Please design the central body of a folding four-rotor drone; 300,000 a year. Datum: floor under the middle of the rotors, nose toward -y, z up.

- Arms: hinges at x ±42.5, y ±53.9. Each barrel has a 5.6 mm bore, 5.3 mm radius (4 mm on its back half above z 14.2), z 8.3 to 19. Its neck is 8.8 wide, z 10.3 to 17.3, points 35 degrees from x when open and folds 122 degrees toward the waist.
- Lower shell: meets you at z 8, with 1.7 mm screws up each hinge axis (from seats topped at z 9.8) and at (±20.4, 27.5). Its sprung tongue under each barrel holds the arm open or folded.
- Battery: 33.6 wide, top at z 17.4, slides in from the tail (y 53.5) to y -25.5. Its latch, 11 wide and topped at z 20.9, catches behind your tail wall with a 1 mm barb at y 51.8.
- Circuit board: 34 x 52, underside at z 21, 1.4 mm screws at (±13.4, -27) and (±13.4, -15). Its 10 x 5.6 plug hangs at (0, -29.5).
- Camera: 3 mm pins at y -70, z 8, on a box 15 wide. When level, its top is at z 11.5 and stops against you.
- Top cover: 1.4 mm screws at (±16.5, 51), z 22.8.
- Nose band: carries the lamps and covers the nose back to y -61.6, from z 17.2 up (sloping to z 16 from x ±13 to ±18, and z 12.8 beyond). Its 4 mm wide arch, topped at z 20.8, fits over a key on you.

Each rotor, 36 mm from its hinge, lifts 0.5 N and twists with 5.9 mN m.

Four hinge axes, the battery and the camera must agree with one another, so one ABS moulding carries them all. A 1 mm deck at z 19 to 20 divides it: the board's well opens upward, and the battery bay and arm stubs open downward. The mould then needs no side cores. The camera's pins lie in half-round seats at the z 8 seam for the same reason.

Each hinge is a 5.4 mm post hanging from the roof of a 15 mm wide stub, with 0.2 mm of play in the barrel. Its 1.35 mm pilot hole takes the screw from below, which ties the post's free end to the lower shell. Lift bends the hinge with only 0.5 x 36 = 18 N mm. A lug in the stub stops the barrel when open; the slot's end, backed by a rib, stops the folded neck. The rotor's 5.9 mN m pulls the open arm toward folding, where neither stop helps; the lower shell's tongue must hold it.

Guides leave 0.2 to 0.3 mm each side of the battery. A pocket round the hanging plug takes the battery's push and pull off the solder pins. Windows in the deck pass leads and air.

The part in CadQuery (millimetres):

```python
"""Frame."""

import math
import cadquery as cq

ROTOR_X, ROTOR_Y = 72, 74.5  # rotor axes from the middle
ARM_ANGLE = 35  # arms from the x axis
ARM = 36  # knuckle to rotor axis
FOLD = 122  # folds the craft to 114 x 137, without its propellers
HINGE_X = ROTOR_X - ARM * math.cos(math.radians(ARM_ANGLE))
HINGE_Y = ROTOR_Y - ARM * math.sin(math.radians(ARM_ANGLE))
CORNERS = {"front left": (1, -1), "front right": (-1, -1), "rear left": (1, 1), "rear right": (-1, 1)}
SIDES = (1, -1)
WALL, RIB = 1, 1.2  # a tall rib that stands free is thicker, so that it fills
DRAFT, RIB_DRAFT = 0.7, 0.6
SMALL_PILOT = 1.1
SMALL_BOSS = 3.2
LARGE_PILOT = 1.35
LARGE_BOSS = 3.8
CUP = 5.4
CUP_FLOOR = 1.5
LEAD_IN, DEEP_PILOT = 0.3, 5.5
SPLIT = 8
DECK = 20
SKY = 35
NOSE_Y, NOSE_X, CHEEK_X, CHEEK_Y = -74, 13, 26, -62.5
WAIST_X, HIP_X, HIP_Y, TAIL_Y = 20.8, 24.5, 24, 53.5
PLAN = [(NOSE_X, NOSE_Y), (CHEEK_X, CHEEK_Y), (CHEEK_X, -45), (WAIST_X, -32), (WAIST_X, HIP_Y - 2), (HIP_X, HIP_Y + 0.5), (HIP_X, 45), (20, TAIL_Y)]
UPSTAND = 1.5  # wall at the foot of the frame's rim
DECK_FRONT = -50
RELIEF, LAMP_X0 = 0.45, 18  # the nose steps back between the camera's cheeks and the lamp housings
HIP_POST = (20.4, 27.5)
EAR = (16.5, 51)
EAR_D = 7.6
EAR_FOOT = 22.8
ROOF = 1
CROWN = 0.4  # camber across the spine
SPINE = [(-84, 20.8, 13.2, 0.7), (-62, 27.2, 13.3, 0.7), (-40, 32, 13.5, 0.7), (-15, 33.2, 13.7, 0.7), (12, 31.2, 14, 0.6), (35, 28, 14.3, 0.48), (50, 25.2, 14.4, 0.2), (64, 23, 14.5, 0.1)]
RIDGE = [(20.4, -0.1), (21.7, 0.7), (23.5, 0.7), (25, 0.3)]
SHOULDER_TIP, SHOULDER_BACK = (29.5, -34.5, 27), (0.6, 0.6, 0.5)  # corner, and the way the rear facet looks
BUTTON_Y = -41
BAND_END = -61.6
BAND_FOOT = [(NOSE_X, 17.2), (LAMP_X0, 16), (LAMP_X0 + 0.1, 12.8), (30, 12.8)]  # its lower edge, from the front
ARCH_W, ARCH_TOP = 4, 20.8
STUB_R = 7.5
STUB_LONG = 32.5
STUB_EDGE = 0.8
POST_D = CUP
HINGE_SEAT = SPLIT + 0.3
STOP_R, STOP_Z, STOP_LONG, STOP_PLAY = 4, 14.5, 3, 0.3  # the barrel's top steps in at the back, and the step meets a lug in the stub
CLIP_X, CLIP_Z = -12, 12.5  # fork in each stub that pinches the motor's leads
NECK_W, NECK_Z = 8.8, (10.3, 17.3)
LEAD_D = 0.8
TILT_Y = -70
CAMERA_Z = (-5.1, 3.5)
PIN_D = 3
PIN_PLAY = 0.2
PIN_END = 10
BAY_X, BAY_BACK, BAY_TOP, BAY_WALL = 8.1, -63.5, 14, 1.9  # recess of the camera
RIBBON_W = 5
BOARD_W = 34
BOARD_Y = (-47, 5)
BOARD_Z = 21
BOARD_SCREWS = [(x * 13.4, y) for x in SIDES for y in (-27, -15)]
BLADE_PITCH = 5
POWER_Y = -29.5
POWER_PLUG, POCKET_PLAY, POCKET_FOOT = (10, 5.6), 0.1, 13  # its housing stands in a pocket of the frame
PACK_W, PACK_Y, PACK_Z, PACK_PLAY, PACK_LEAD_IN = 33.6, (-25.5, 59.5), (3.8, 17.4), 0.2, 0.7
LATCH_W = 11
LATCH_TOP = 20.9
LATCH_PLAY = 0.2
GUIDE_Y = (-18, 8, 47)
RAIL_X = 8


def both_sides(points):
    return [*points, *[(-x, y) for x, y in reversed(points)]]


def inset(points, gap):
    """The corners of an anticlockwise outline, moved inward by gap."""
    moved = []
    for before, here, after in zip(points[-1:] + points[:-1], points, points[1:] + points[:1]):
        a = (cq.Vector(here) - cq.Vector(before)).normalized()
        b = (cq.Vector(after) - cq.Vector(here)).normalized()
        way = cq.Vector(-a.y - b.y, a.x + b.x) * (gap / (1 + a.dot(b)))
        moved.append((here[0] + way.x, here[1] + way.y))
    return moved


def outline(points, radius=0):
    area = sum(a[0] * b[1] - a[1] * b[0] for a, b in zip(points, points[1:] + points[:1]))
    face = cq.Face.makeFromWires(cq.Wire.makePolygon(points if area > 0 else points[::-1], close=True))
    return face.fillet2D(radius, face.Vertices()) if radius else face


def rect(x0, x1, y0, y1, radius=0):
    return outline([(x0, y0), (x1, y0), (x1, y1), (x0, y1)], radius)


def bar(width, y0, y1, radius=0):
    """A rectangle that is centred on x = 0."""
    return rect(-width / 2, width / 2, y0, y1, radius)


def disc(x, y, d):
    return cq.Face.makeFromWires(cq.Wire.makeCircle(d / 2, cq.Vector(x, y, 0), cq.Vector(0, 0, 1)))


def discs(places, d):
    return cq.Compound.makeCompound([disc(x, y, d) for x, y in places])


def pair(place):
    return [(side * place[0], place[1]) for side in SIDES]


def lean(height, draft):
    return height * math.tan(math.radians(draft))


def prism(profile, start, end, draft=0):
    """Extrudes a profile from one level up to another; it narrows on its way by the draft."""
    height = end - start
    solids = []
    for face in profile.Faces():
        if draft < 0:  # widens, with sharp corners
            foot = face.outerWire()
            top = foot.offset2D(lean(height, -draft), "intersection")[0].moved(cq.Location((0, 0, height)))
            solids.append(cq.Solid.makeLoft([foot, top]))
        else:
            solids.append(cq.Solid.extrudeLinear(face, cq.Vector(0, 0, height), draft))
    return cq.Workplane(obj=cq.Compound.makeCompound(solids).moved(cq.Location((0, 0, start))))


def pilot(x, y, mouth, end, d):
    """A cored hole with a lead-in at its mouth; a deep one has draft, and its size halfway down."""
    lead, deep = math.copysign(LEAD_IN, end - mouth), abs(end - mouth)
    taper = lean(deep / 2, RIB_DRAFT) * (deep > DEEP_PILOT)
    return (
        cq.Workplane("XZ", origin=(x, y, 0))
        .polyline([(0, mouth), (d / 2 + taper + abs(lead), mouth), (d / 2 + taper, mouth + lead), (d / 2 - taper, end), (0, end)])
        .close()
        .revolve(360, (0, 0, 0), (0, 1, 0))
    )


def knuckle(corner):
    """The place of an arm: the origin on its hinge, x along it."""
    sx, sy = CORNERS[corner]
    return cq.Location((sx * HINGE_X, sy * HINGE_Y, 0), (0, 0, 1), sy * (ARM_ANGLE if sx > 0 else 180 - ARM_ANGLE))


def hand(corner):
    """1 where the arm folds anticlockwise and its rotor turns clockwise, seen from above."""
    sx, sy = CORNERS[corner]
    return -sx * sy


def stub(radius, length=STUB_LONG):
    wire = (
        cq.Workplane()
        .polyline([(0, radius), (-length, radius), (-length, -radius), (0, -radius)])
        .threePointArc((radius, 0), (0, radius))
        .close()
        .val()
    )
    return cq.Face.makeFromWires(wire)


def roof(wall):
    """All that lies under the upper shell's outside (wall 0) or under its inside."""
    sections = []
    for (y, z, half, _), (ridge, rise) in zip(SPINE, RIDGE):
        section = [(9, 0), (ridge + 12, 0), (ridge + 12, z + rise - 12.3), (ridge + 0.4, z + rise - 0.7), (ridge - 1.2, z + rise), (half, z - 0.9), (9, z - 3)]
        sections.append(cq.Workplane("XZ", origin=(0, y, 0)).polyline(inset(section, wall)).close().val())
    behind = (
        cq.Workplane(cq.Plane(origin=SHOULDER_TIP, xDir=(1, -1, 0), normal=SHOULDER_BACK))
        .workplane(offset=-wall)
        .rect(200, 200)
        .extrude(200)
    )
    shoulders = cq.Workplane(obj=cq.Solid.makeLoft(sections)).cut(behind).mirror("YZ", union=True)

    sections = []
    for y, z, half, fall in SPINE:
        section = inset(both_sides([(31.5, -2), (31.5, z - CROWN - fall * (31.5 - half)), (half, z - CROWN)]), wall)
        sections.append(
            cq.Workplane("XZ", origin=(0, y, 0))
            .polyline([*section[3:], *section[:3]])
            .threePointArc((0, z - wall), section[3])
            .close()
            .val()
        )
    return cq.Workplane(obj=cq.Solid.makeLoft(sections)).union(shoulders)


def under_roof():
    """The room under the upper shell, on which the frame's rim and the nose band end."""
    return roof(ROOF).cut(prism(discs(pair(EAR), EAR_D), EAR_FOOT, SKY))


def band_face(gap=0):
    """The nose band from the front, up to well over the roof."""
    foot = [(x - gap * (x > NOSE_X), z) for x, z in BAND_FOOT]
    return both_sides([*foot, (foot[-1][0], SKY)])


def relief(side):
    """The strip by which the nose steps back beside the camera."""
    slope = (CHEEK_Y - NOSE_Y) / (CHEEK_X - NOSE_X)
    deep, y = RELIEF * math.hypot(1, slope), NOSE_Y + slope * (LAMP_X0 - NOSE_X)
    return outline([(side * x, y) for x, y in [(NOSE_X - 1, NOSE_Y - 1), (LAMP_X0 + 1, y - 2), (LAMP_X0, y + deep), (NOSE_X - 0.6, NOSE_Y + deep - 0.6 * slope)]])


def swing(corner):
    """The slot in a stub's wall; its two ends stop the neck, open and folded."""
    half, turn = NECK_W / 2, math.radians(FOLD)
    far = lambda reach: (reach * math.cos(turn) - half * math.sin(turn), reach * math.sin(turn) + half * math.cos(turn))
    points = [(0, -half), (10, -half), (10, 11), far(15), far(0)]
    return outline([(x, hand(corner) * y) for x, y in points]).moved(knuckle(corner))


def fold_stop(corner):
    """A rib that backs the end of the slot, where the folded neck lies against it."""
    side = hand(corner)
    rib = rect(7, 11.8, side * (NECK_W / 2 + 0.05), side * (NECK_W / 2 + RIB))
    rib = rib.moved(cq.Location((0, 0, 0), (0, 0, 1), side * FOLD))
    return rib.intersect(stub(STUB_R - 0.5)).moved(knuckle(corner))


def open_stop(corner):
    """A lug in the angle of the stub's roof and side wall; it takes the hand's push along that wall when the arm is open."""
    side = -hand(corner)
    return rect(-STOP_LONG, 0, side * (STOP_R + STOP_PLAY), side * (STUB_R - 0.7)).moved(knuckle(corner))


def frame_room():
    """All that is hollow under the deck."""
    plan = outline(inset(both_sides(PLAN), WALL), 0.5).intersect(bar(60, DECK_FRONT - 0.5, 60))
    room = prism(plan, SPLIT, DECK - WALL, DRAFT)
    for corner in CORNERS:
        room = room.union(prism(stub(STUB_R - WALL).moved(knuckle(corner)), SPLIT, DECK - WALL, DRAFT))
        room = room.union(prism(swing(corner), SPLIT, NECK_Z[1] + 0.3, DRAFT))
    lintel = PACK_Z[1] + PACK_PLAY  # its edge leads the pack in
    room = room.union(prism(bar(PACK_W + 2 * PACK_PLAY + 0.2, TAIL_Y - 4, TAIL_Y + 3), SPLIT, lintel, RIB_DRAFT))
    room = room.union(
        cq.Workplane("YZ")
        .polyline([(TAIL_Y - 0.9, lintel), (TAIL_Y, lintel), (TAIL_Y, lintel + PACK_LEAD_IN)])
        .close()
        .extrude(PACK_W / 2, both=True)
    )
    room = room.union(prism(bar(LATCH_W + 1.6, TAIL_Y - 4, TAIL_Y + 3), PACK_Z[1], LATCH_TOP + LATCH_PLAY, RIB_DRAFT))  # the latch catches behind this notch's lintel
    room = room.union(prism(bar(2 * BAY_X + 0.1, NOSE_Y - 2, BAY_BACK, 0.6), SPLIT, BAY_TOP, 1))
    room = room.union(prism(bar(RIBBON_W + 2, BAY_BACK - 1, BAY_BACK + 2), SPLIT, BAY_TOP - 1, 1))
    pin = cq.Workplane("YZ").center(TILT_Y, SPLIT).circle((PIN_D + PIN_PLAY) / 2).extrude(PIN_END + 0.3, both=True)
    return room.union(pin)


ceiling, guide = DECK - WALL, PACK_W / 2 + PACK_PLAY

# over the deck, and the whole nose
well = (
    prism(outline(inset(both_sides(PLAN), UPSTAND), 0.5), SPLIT, SKY, -RIB_DRAFT)
    .cut(prism(bar(60, DECK_FRONT, 60), SPLIT, DECK, DRAFT))
    .cut(prism(bar(2 * (BAY_X + BAY_WALL), NOSE_Y - 2, TILT_Y + 3), SPLIT, BAY_TOP + WALL, 1))
    .cut(prism(bar(2 * (BAY_X + WALL) + 0.3, NOSE_Y - 2, BAY_BACK + WALL + 0.1, 1), SPLIT, BAY_TOP + WALL, 1))
)
for x, y in pair(EAR):
    well = well.cut(prism(disc(x, y, SMALL_BOSS + 0.4), DECK, EAR_FOOT + 1))
    well = well.cut(prism(rect(x - 1, x + 1, y, TAIL_Y), DECK, EAR_FOOT + 1))
well = well.cut(prism(discs(BOARD_SCREWS, SMALL_BOSS + 0.4), DECK, BOARD_Z))
well = well.cut(prism(discs(pair((BOARD_W / 2 - 0.2, BUTTON_Y)), 2), DECK, BOARD_Z))  # pads take the finger's push on the switch

stub_body = prism(stub(STUB_R), SPLIT, DECK, DRAFT).faces(">Z").edges().chamfer(STUB_EDGE)

# for the nose band, less the key that stands in its arch
arch_r, arch_z = ARCH_W / 2 - 0.1, ARCH_TOP - ARCH_W / 2
key = (
    cq.Workplane("XZ", origin=(0, NOSE_Y + 0.6, 0))
    .moveTo(-arch_r, arch_z)
    .lineTo(-arch_r, arch_z - 5)
    .lineTo(arch_r, arch_z - 5)
    .lineTo(arch_r, arch_z)
    .threePointArc((0, arch_z + arch_r), (-arch_r, arch_z))
    .close()
    .extrude(-2.4)
)
rebate = (
    cq.Workplane("XZ", origin=(0, NOSE_Y - 2, 0))
    .polyline(band_face(0.1))
    .close()
    .extrude(-(BAND_END + 0.05 - (NOSE_Y - 2)))
    .cut(key)
)

frame = prism(outline(both_sides(PLAN), 1), SPLIT, SKY, DRAFT).intersect(under_roof())
for corner in CORNERS:
    frame = frame.union(cq.Workplane(obj=stub_body.val().moved(knuckle(corner))))
frame = frame.cut(well).cut(frame_room()).cut(rebate)
for side in SIDES:
    frame = frame.cut(prism(relief(side), SPLIT, DECK, -DRAFT))

# hinge posts, stops, lead clips and the bosses for the lower shell
for corner in CORNERS:
    x, y, _ = knuckle(corner).toTuple()[0]
    frame = frame.union(prism(disc(x, y, POST_D), HINGE_SEAT + CUP_FLOOR, ceiling, -RIB_DRAFT))
    frame = frame.cut(pilot(x, y, HINGE_SEAT + CUP_FLOOR, ceiling, LARGE_PILOT))
    frame = frame.union(prism(fold_stop(corner), SPLIT + 1, ceiling, -RIB_DRAFT))
    frame = frame.union(prism(open_stop(corner), STOP_Z, ceiling, -RIB_DRAFT))
    for side in SIDES:
        clip = rect(CLIP_X - 0.5, CLIP_X + 0.5, side * LEAD_D, side * (LEAD_D + 1.6)).moved(knuckle(corner))
        frame = frame.union(prism(clip, CLIP_Z, ceiling, -RIB_DRAFT))
for x, y in pair(HIP_POST):
    frame = frame.union(prism(disc(x, y, LARGE_BOSS), SPLIT, ceiling, -RIB_DRAFT))
    frame = frame.union(prism(rect(x, math.copysign(HIP_X - 0.6, x), y - WALL / 2, y + WALL / 2), SPLIT + 1, ceiling, -RIB_DRAFT))
    frame = frame.cut(pilot(x, y, SPLIT, SPLIT + 7, LARGE_PILOT))

# guides, rails and the end stop of the battery bay
for side in SIDES:
    for y in GUIDE_Y:
        wall_x = WAIST_X - 0.6 if y < HIP_Y else HIP_X - 2
        points = [(guide + 0.1, -WALL / 2), (wall_x, -WALL / 2), (wall_x, WALL / 2), (guide + 0.5, WALL / 2), (guide + 0.1, 0.1)]
        frame = frame.union(prism(outline([(side * x, y + dy) for x, dy in points]), SPLIT + 2, ceiling, -RIB_DRAFT))
    frame = frame.union(prism(rect(side * RAIL_X - WALL / 2, side * RAIL_X + WALL / 2, PACK_Y[0] - 0.5, TAIL_Y - 0.6), PACK_Z[1] + PACK_PLAY, ceiling))
    frame = frame.union(prism(rect(side * (BLADE_PITCH / 2 + 1.2), side * (WAIST_X - 0.6), PACK_Y[0] - WALL - 0.1, PACK_Y[0] - 0.1), SPLIT + 4, ceiling, -RIB_DRAFT))

# the pocket takes the pack's push and pull off the solder pins of the battery plug
wide, long = (size + 2 * POCKET_PLAY for size in POWER_PLUG)
pocket = bar(wide, POWER_Y - long / 2, POWER_Y + long / 2)
pocket_wall = bar(wide + 2 * WALL, POWER_Y - long / 2 - WALL, PACK_Y[0] - 0.5).cut(bar(wide + 0.1, POWER_Y - long / 2 - 0.05, PACK_Y[0]))
frame = frame.union(prism(pocket_wall, POCKET_FOOT, ceiling, -RIB_DRAFT))
frame = frame.union(prism(discs(BOARD_SCREWS, SMALL_BOSS + 0.4), PACK_Z[1] + PACK_PLAY + 0.2, ceiling))
for x, y in BOARD_SCREWS:
    frame = frame.cut(pilot(x, y, BOARD_Z, SPLIT + 8, SMALL_PILOT))

# rib that stops the camera when it is level
frame = frame.union(prism(bar(ARCH_W, TILT_Y - 3.8, TILT_Y - 2.8), SPLIT + CAMERA_Z[1] - lean(2.8, 1), BAY_TOP, -1))
for x, y in pair(EAR):
    frame = frame.cut(pilot(x, y, EAR_FOOT, ceiling - 0.5, SMALL_PILOT))

# windows in the deck: socket pins, battery plug, rear motor leads, air
frame = frame.cut(prism(bar(31, BOARD_Y[0] + 1, POWER_Y - 5, 2), ceiling, DECK))
frame = frame.cut(prism(pocket, ceiling, DECK, -20))
frame = frame.cut(prism(bar(BLADE_PITCH + 2.4, POWER_Y, PACK_Y[0] + 2), ceiling, DECK))
for y0, y1 in ((PACK_Y[0] + 1, -12), (-9, 21), (24, TAIL_Y - UPSTAND - 0.1)):
    frame = frame.cut(prism(bar(2 * RAIL_X - 3, y0, y1, 1), ceiling, DECK))
for side in SIDES:
    for y0, y1 in ((-12, 6.5), (9.5, 28)):
        frame = frame.cut(prism(rect(side * (RAIL_X + 1.5), side * (guide - 0.5), y0, y1, 2), ceiling, DECK))
    frame = frame.cut(prism(rect(side * (RAIL_X + 1.5), side * 22.2, 31, 43, 2), ceiling, DECK))

result = frame
```
